A floating cradle carries a boom ahead of it, and buoyancy along the boom stops that end from dipping. The boom is an aluminium tube 100 mm wide, 50 mm high and 425 mm long. Two pieces, one on each side, must add at least 1.3 litres each; that makes ten a year. Screw heads stand up to 4.4 mm below the tube's underside and must stay reachable from below. At the outer end the boom meets a nose about 197 mm wide and 78 mm high, whose flat underside is 5 mm below the tube's. The pair should run into it without a large step, and may be up to 210 mm wide and 85 mm high. Each piece sees about 15 N of lift, wave slap and sea water.

Each piece is half a shell: it covers one side of the tube and half of its top, and meets its partner on the centre line. The underside of the tube stays open for the screws. The foam reaches 5 mm below the tube, so the 4.4 mm heads sit just inside its lower edge.

The pair is 196 mm wide and 77 mm high, close to the nose's end. Above the chine the side slopes in to the crown, with both edges rounded to 10 mm. The section is about 3,600 mm², so 425 mm of length gives 1.5 litres.

The section is constant and has no handed features, so one routed shape serves both sides, turned end for end. Paint seals the foam. It is bonded to the tube's side and top, 2 × 50 × 425 = 42,500 mm², so 15 N of lift hardly loads the joint and no screw has to hold in foam.

The model, in CadQuery:

```python
"""Boom float for the +Y side. X runs along the boom from the middle of its length, Y out from the centre line; the tube's underside is at z = 143."""

import cadquery as cq

TUBE_W = 100
TUBE_H = 50
TUBE_Z = 143
DECK_Z = TUBE_Z + TUBE_H
BOOM_X = (-485, -60)
BOOM_FLOAT_Z, BOOM_FLOAT_HALF, BOOM_FLOAT_CHINE, BOOM_FLOAT_CROWN, BOOM_FLOAT_ROUND = (138, 215), 98, 172, 42, 10

low, high = BOOM_FLOAT_Z

cladding = (
    cq.Workplane("YZ")
    .polyline([
        (TUBE_W / 2, low),
        (BOOM_FLOAT_HALF, low),
        (BOOM_FLOAT_HALF, BOOM_FLOAT_CHINE),
        (BOOM_FLOAT_CROWN, high),
        (0, high),
        (0, DECK_Z),
        (TUBE_W / 2, DECK_Z),
    ])
    .close()
    .extrude((BOOM_X[1] - BOOM_X[0]) / 2, both=True)
    .edges(
        cq.selectors.NearestToPointSelector((0, BOOM_FLOAT_HALF, BOOM_FLOAT_CHINE))
        + cq.selectors.NearestToPointSelector((0, BOOM_FLOAT_CROWN, high))
    )
    .fillet(BOOM_FLOAT_ROUND)
)

result = cladding
```
